Two diode cells in a potted rectifier feed one positive output, 50 A mean in all, each conducting half the time. This part collects that current and ends in the user's tab.

Take the screw axis as x = y = 0 and the cells' top faces as z = 0.

- Cathodes 5 mm square face up at (0, -8.7) and (8.7, 0). Each must be covered whole.
- Tab 6.35 x 0.8 mm to IEC 61210, centred at (7.3, -9.3), flats facing along y, tip at z = 16.8. It may get a soldered wire.
- An AC stem rises at x = 8.6 to 9.4, from y = 4.85 upward. Keep 1 mm from it.
- Keep 1 mm from the earthed tube, 8.3 mm diameter on the axis, and from walls 13.4 mm out.
- Resin surrounds it up to z = 3.8. Receptacles push and pull with 90 N.
- It passes through a soldering oven above 300 °C.
- 1,000,000 a year.

The two cathodes lie on adjacent sides of the screw, with the tab near the corner between them, so the arm becomes a flat L. It is 6.6 mm wide, which covers each cathode with 0.8 mm to spare on both sides. It ends 3.7 mm past the cell centres: 1.2 mm beyond the chip, and 1.15 mm short of the AC stem.

The tab's 0.8 mm fixes the strip. CuCr1Zr keeps its temper in the oven, where plain copper would soften. The piece is stamped, bent and nickel plated.

The inner edge curves round the axis at 5.4 mm radius, which keeps 1.25 mm to the tube and leaves about 2.7 mm² of copper beside the bend relief. The bend has 0.8 mm inside radius and ends at z = 1.6, well under the resin. Pull on the tab therefore goes into a buried hook. The 4.3 mm stem widens to shoulders below the tab's notches, and a 2.5 mm hole takes a wire.

CAD program (build123d, mm):

```python
"""Plus terminal."""

from math import copysign
from build123d import *

HEIGHT = 10
FLOOR = 2
TAB_W, SHEET = 6.35, 0.8
TIP_Z = HEIGHT + 11
NECK_W, STEM_W = 4.7, 4.3
HEAD_END, NECK_END, SHOULDER_END = 4.4, 6.8, 8.4
CLIP_W, CLIP_L = 0.9, 1.4
BEVEL_L, BEVEL_DEPTH = 0.8, 0.15
BLADE_HOLES = [(1.8, 4.5), (2.5, 7.4)]  # diameter and place: the receptacle's detent, a soldered wire
EDGE_R, NOTCH_R = 0.4, 0.3
FACE_TO_FACE, IN_LINE, PLUS_TO_AC = 18, 14, 16.3
PLUS_BLADE = (PLUS_TO_AC - FACE_TO_FACE / 2, PLUS_TO_AC - IN_LINE / 2)
PLATE_T = 0.5
ARM_IN, ARM_OUT, ARM_END, ARM_R = 5.4, 12, 3.7, 0.8
BEND_R, RELIEF_W = 0.8, 1
CHIP_T = 0.3
SLUG_T = 0.6
CELL_T = CHIP_T + SLUG_T
LOWER_Z = FLOOR + PLATE_T
UPPER_Z = LOWER_Z + SHEET + CELL_T


def rounded(corners):
    """A face from corners (x, y, radius)."""
    with BuildSketch() as outline:
        with BuildLine():
            Polyline([(x, y) for x, y, _ in corners], close=True)
        make_face()
        for x, y, radius in corners:
            if radius:
                fillet(outline.vertices().sort_by_distance((x, y, 0))[0], radius)
    return outline.sketch


def blade_corners(length):
    """A blade from root to root: (across, down from the tip, radius)."""
    half = [(STEM_W / 2, length, 0), (STEM_W / 2, SHOULDER_END, EDGE_R), (TAB_W / 2, SHOULDER_END, EDGE_R),
            (TAB_W / 2, NECK_END, NOTCH_R), (NECK_W / 2, NECK_END, NOTCH_R),
            (NECK_W / 2, HEAD_END, NOTCH_R), (TAB_W / 2, HEAD_END, NOTCH_R),
            (TAB_W / 2, CLIP_L, EDGE_R), (TAB_W / 2 - CLIP_W, 0, EDGE_R)]
    return half + [(-x, y, radius) for x, y, radius in reversed(half)]


def bend_start(blade):
    return -blade[1] + SHEET / 2 + BEND_R


def blade_length(level):
    return TIP_Z - level - SHEET - BEND_R


def arm_corners(blade, level):
    """An arm from one side of its stem round to the other; the longer reach at LOWER_Z is for other terminals, not this one."""
    near, far = abs(blade[0]) - STEM_W / 2, abs(blade[0]) + STEM_W / 2
    root = bend_start(blade)
    relief = root + RELIEF_W / 2
    reach = ARM_END + (ARM_OUT - ARM_IN if level == LOWER_Z else 0)
    corners = [(near, root, 0), (near, relief, EDGE_R), (near - RELIEF_W, relief, EDGE_R), (near - RELIEF_W, -ARM_OUT, ARM_R),
               (-reach, -ARM_OUT, ARM_R), (-ARM_END, -ARM_IN, ARM_R), (ARM_IN, -ARM_IN, ARM_IN),
               (ARM_IN, ARM_END, ARM_R), (ARM_OUT, reach, ARM_R),
               (ARM_OUT, relief, ARM_R), (far, relief, EDGE_R), (far, root, 0)]
    return [(x * copysign(1, blade[0]), y, radius) for x, y, radius in corners]


blade = PLUS_BLADE
level = UPPER_Z

along, out = blade
root = bend_start(blade)
tip = (along, -out, TIP_Z - level)
with BuildPart() as strip:
    with BuildSketch():
        add(rounded(arm_corners(blade, level)))
    extrude(amount=SHEET, dir=(0, 0, 1))
    # Bend and blade
    with BuildSketch(Plane.XZ.offset(-root)), Locations((along, SHEET / 2)):
        Rectangle(STEM_W, SHEET)
    revolve(axis=Axis((0, root, SHEET + BEND_R), (-1, 0, 0)), revolution_arc=90)
    with BuildSketch(Plane(tip, x_dir=(1, 0, 0), z_dir=(0, 1, 0))):
        add(rounded(blade_corners(blade_length(level))))
        for d, down in BLADE_HOLES:
            with Locations((0, down)):
                Circle(d / 2, mode=Mode.SUBTRACT)
    extrude(amount=SHEET / 2, both=True)
    # Lead-in for the receptacle, on both faces
    with BuildSketch(Plane(tip, x_dir=(0, 1, 0), z_dir=(1, 0, 0))):
        Polygon((SHEET / 2, 0), (SHEET / 2 - BEVEL_DEPTH, 0), (SHEET / 2, -BEVEL_L), align=None)
        mirror(about=Plane.YZ)
    extrude(amount=TAB_W / 2, both=True, mode=Mode.SUBTRACT)

result = strip.part
```
